- Turns the rotation of a steel lead screw into the travel of a sleeve.
- Datum: the sleeve's top face, z = 0. The sleeve is 14 mm outside and has an M10 x 1 thread 10 mm deep.
- The screw is M6 x 0.75 and greased. It pulls the nut up with 100 N in normal running, over 50,000 strokes of 16.5 mm.
- At the top of travel the nut stops against a flat aluminium ceiling with a 5.2 mm hole. The screw has a collar, 8 mm across, whose underside is 1.3 mm below that ceiling; the nut must not touch it. The screw's full thread ends 3.3 mm below the ceiling.
- A stalled motor presses the nut on the ceiling with 600 N.
- It travels in a 21 mm bore and is tightened with a spanner.
- Annual need: 2,000.

Bronze runs well on a greased steel screw, and hexagon bar brings the spanner flats with it. The nut is turned from 16 mm bar, with corners taken down to 18 mm to leave 1.5 mm all round in the bore.

The head is 3 mm thick. A recess 9 mm across and 1.7 mm deep swallows the screw's collar with 0.4 mm to spare, so the nut stops on the ceiling and not on the screw.

An 8 mm shank screws into the sleeve by M10 x 1, with a 2 mm relief under the head. The relief is the smallest section: 8.6 mm outside, 6 mm inside, 30 mm². At 600 N that is 20 MPa.

The M6 thread is 9.3 mm long, of which 7.7 mm is engaged at the top of travel. Running pressure there is about 1.4 MPa, low enough for me to expect slow wear. Both threads and the shoulder are cut in one chucking, so the nut pulls straight.

CAD program (build123d, mm):

```python
"""Drive nut."""

from build123d import *

LEAD_IN = 0.6  # at the start of a thread
RELIEF = 2  # width of the groove behind a thread
FINE = 1  # pitch of the threads that fasten
SCREW_D = 6
NUT_D = 18
NUT_FLATS = 16
NUT_THREAD, NUT_SHANK, NUT_HEAD = 10, 8, 3
RECESS_D, RECESS_DEPTH = 9, 1.7  # clears the screw's collar, so that the nut stops on the housing


def boss(d, z0, z1, mode=Mode.ADD):
    """A cylinder on the axis of the part being built."""
    with Locations((0, 0, (z0 + z1) / 2)):
        Cylinder(d / 2, abs(z1 - z0), mode=mode)


def bore(d, z0, z1):
    boss(d, z0, z1, Mode.SUBTRACT)


def rims(part, *places):
    """The round edges at each (diameter, height)."""
    rounds = part.edges().filter_by(GeomType.CIRCLE)
    return [e for e in rounds for d, z in places if abs(2 * e.radius - d) < 0.1 and abs(e.arc_center.Z - z) < 0.01]


def root(d, pitch):
    """Diameter of the relief behind a male thread."""
    return d - 1.4 * pitch


def nut_head(height):
    """A hexagon with its corners turned off."""
    with BuildPart() as head:
        with BuildSketch():
            Circle(NUT_D / 2)
            RegularPolygon(NUT_FLATS / 2, 6, major_radius=False, mode=Mode.INTERSECT)
        extrude(amount=height)
    return head.part


with BuildPart() as nut:
    add(nut_head(NUT_HEAD))
    boss(root(NUT_THREAD, FINE), -RELIEF, 0)
    boss(NUT_THREAD, -NUT_SHANK, -RELIEF)
    chamfer(rims(nut, (NUT_THREAD, -NUT_SHANK)), LEAD_IN)
    Hole(SCREW_D / 2)
    bore(RECESS_D, NUT_HEAD - RECESS_DEPTH, NUT_HEAD)

result = nut.part
```
